A swinging side arm carries the brushes that clean a cow's teats. Your bracket joins the brush unit to the arm's bar. Datum: the pivot's flange, with x along the bar and z up.

The bar is 30 mm square. It lies from z 6 to 36, its side face is at y 15, and it ends at x 340. The brush unit's case stands on a level face at z 180 and covers x 295 to 345, y 22 to 188. It has M6 threads in its underside at x 303, y 45 and 165. Its motor, up to 64 mm in diameter, runs back from the case at y 69, z 230. Its two brushes, on which the udder presses, stand out in front from x 351 to 461, at y 69 and 141. A stiffening plate will be welded into the bracket's inside corner.

The unit weighs about 3 kg, and the udder may press down with another 50 N. Manure, hose water and wash chemicals get everywhere. We make 300 a year.

The case stands 144 mm above the bar and to one side of it, so the bracket is an upright with a shelf. One blank of 4 mm 304, 110 mm wide, with a single fold makes both.

The upright lies flat on the bar's side from z 8, which gives 28 mm of overlap to weld. The shelf runs out to y 195, 7 mm beyond the case, and has two 6.6 mm holes for screws from below. Behind the case it continues under the motor, with at least 18 mm of air between. The free corner at the back is cut off by 40 mm.

Weight and udder together make about 80 N, 86 mm out from the upright: 6.9 N m. On 110 x 4 mm of sheet that is about 24 MPa. The udder's 50 N act on the brushes, 116 mm ahead of the shelf's middle, and so twist the shelf with 5.8 N m: about 10 MPa of shear. Together that is equivalent to about 30 MPa, before the stiffening plate helps, and 304 yields at about 200. The open shape has no pocket where dirt could stay, as long as the weld runs all round the overlap on the bar: a gap left there would draw in manure and wash water, and the steel would corrode inside it.

The model, in FreeCAD:

```python
"""Brush bracket."""

import math
import FreeCAD as App
import Part
from FreeCAD import Vector

XP = Vector(1, 0, 0)
DOWN = Vector(0, 0, -1)
BEND_R = {1.5: 2, 2: 2, 3: 4, 4: 5, 5: 6.5, 8: 12}  # inside radius on the brake, by thickness
CLEAR = {3: 3.4, 4: 4.5, 5: 5.5, 6: 6.6, 8: 9, 10: 11, 12: 13.5}  # clearance holes
HUB_T = 6
BRUSH_BAR = (30, 30, 2)
BRUSH_SHELF_X = (235, 345)
BRUSH_SHELF_Y = 195
BRUSH_SHELF_Z = 180
BRACKET_T = 4
CASE_AT = (295, 105)
CASE_FEET = [(x, 8) for x in (-60, 60)]


def bore(shape, points, way, d, depth):
    return shape.cut([Part.makeCylinder(d / 2, depth, p, way) for p in points])


(x0, x1), side = BRUSH_SHELF_X, BRUSH_BAR[0] / 2
low = HUB_T + 2
inner = BEND_R[BRACKET_T]
outer = inner + BRACKET_T
bend = Vector(x0, side + outer, BRUSH_SHELF_Z - outer)


def bend_points(r):
    """Start, middle and end of a bend arc, from the shelf to the side."""
    k = r * math.sqrt(0.5)
    return bend + Vector(0, 0, r), bend + Vector(0, -k, k), bend + Vector(0, -r, 0)


# The section of the folded sheet
near = bend_points(outer)
far = bend_points(inner)
shelf_top = Vector(x0, BRUSH_SHELF_Y, BRUSH_SHELF_Z)
shelf_under = Vector(x0, BRUSH_SHELF_Y, BRUSH_SHELF_Z - BRACKET_T)
side_near = Vector(x0, side, low)
side_far = Vector(x0, side + BRACKET_T, low)
section = Part.Wire([
    Part.LineSegment(shelf_top, near[0]).toShape(),
    Part.Arc(*near).toShape(),
    Part.LineSegment(near[2], side_near).toShape(),
    Part.LineSegment(side_near, side_far).toShape(),
    Part.LineSegment(side_far, far[2]).toShape(),
    Part.Arc(*reversed(far)).toShape(),
    Part.LineSegment(far[0], shelf_under).toShape(),
    Part.LineSegment(shelf_under, shelf_top).toShape(),
])
part = Part.Face(section).extrude(XP * (x1 - x0))

corner = Vector(x0, BRUSH_SHELF_Y, BRUSH_SHELF_Z - BRACKET_T / 2)
part = part.makeChamfer(40, [e for e in part.Edges if e.CenterOfMass.distanceToPoint(corner) < 0.01])

feet = [Vector(CASE_AT[0] + z, CASE_AT[1] + x, BRUSH_SHELF_Z) for x, z in CASE_FEET]
part = bore(part, feet, DOWN, CLEAR[6], BRACKET_T)

result = part
Part.show(result)
```
